A motor's front ball bearing, 80 mm outside and 18 mm wide, sits in a cast aluminium hub. The hub runs at about 90 °C and would let the bearing's outer ring go loose. I need something between the two that keeps the seat true when hot.

Measured from the hub's inner shoulder, the seat is 17.8 mm deep, so that the bearing stands 0.2 mm proud for its retainer. The hub is 108 mm outside. You may have it bored up to 90 mm; beyond that you meet the retainer's threads. The bearing carries 1,330 N radially, always in the same direction, and must go in by hand. The hub can go back on the lathe after your part is in. 2,000 a year.

The seat must grow like the bearing, so it is a steel ring, turned from C45 tube. Aluminium alone would open by 80 x 11.5e-6 x 70 = 0.06 mm.

The wall is 3 mm, which puts the outside at 86.08 mm for an 86 mm hub bore. That is 0.08 mm tight when cold. Hot, the aluminium gives up about 0.07 mm of it, so the outside is knurled and the ring cannot creep on what remains.

Pressing in squeezes the ring and may leave it out of round. The ring therefore goes in with its bore at 79.5 mm and is finished in the hub, to 80.01 mm, which lets the bearing slide in with little play when cold. The ring is 17.8 mm long, flush with the hub. All four edges have 0.5 mm chamfers, which lead the ring into the hub and the bearing into the ring.

The ring does not hold the cold fit fully. It and the hub share the 0.08 mm squeeze about equally, so when the hot hub gives up 0.07 mm, the bore springs open by about 0.035 mm. The bearing's play grows from 0.01 to about 0.045 mm, against 0.07 mm in bare aluminium. That is about the loose end of an H8 housing, which is accepted only where the load on the outer ring keeps its direction. Here it does, so the 3 mm wall can stay.

The part in CadQuery (millimetres):

```python
"""Front liner, with its bore as finished in the hub. The knurl is not drawn; the outside diameter is over its crests."""

import cadquery as cq

LEAD_IN = 0.5
LINER_TIGHT = 0.08
FRONT_LINER_PLAY = 0.01
FRONT_BEARING = (40, 80, 18)
FRONT_BEARING_AT = 9
LINER_WALL = 3
FRONT_BEARING_END = FRONT_BEARING_AT + FRONT_BEARING[2]
FRONT_HUB_END = FRONT_BEARING_END - 0.2  # the bearing stands proud, so that the retainer clamps it


def ring_section(bore, outside, length, edge):
    """A plain ring with its four edges broken."""
    a, b = bore / 2, outside / 2
    return [(a, edge), (a + edge, 0), (b - edge, 0), (b, edge), (b, length - edge), (b - edge, length), (a + edge, length), (a, length - edge)]


FRONT_LINER_D = FRONT_BEARING[1] + 2 * LINER_WALL
FRONT_LINER = ring_section(FRONT_BEARING[1] + FRONT_LINER_PLAY, FRONT_LINER_D + LINER_TIGHT, FRONT_HUB_END - FRONT_BEARING_AT, LEAD_IN)

result = cq.Workplane("XZ").polyline(FRONT_LINER).close().revolve(360, (0, 0, 0), (0, 1, 0))
```
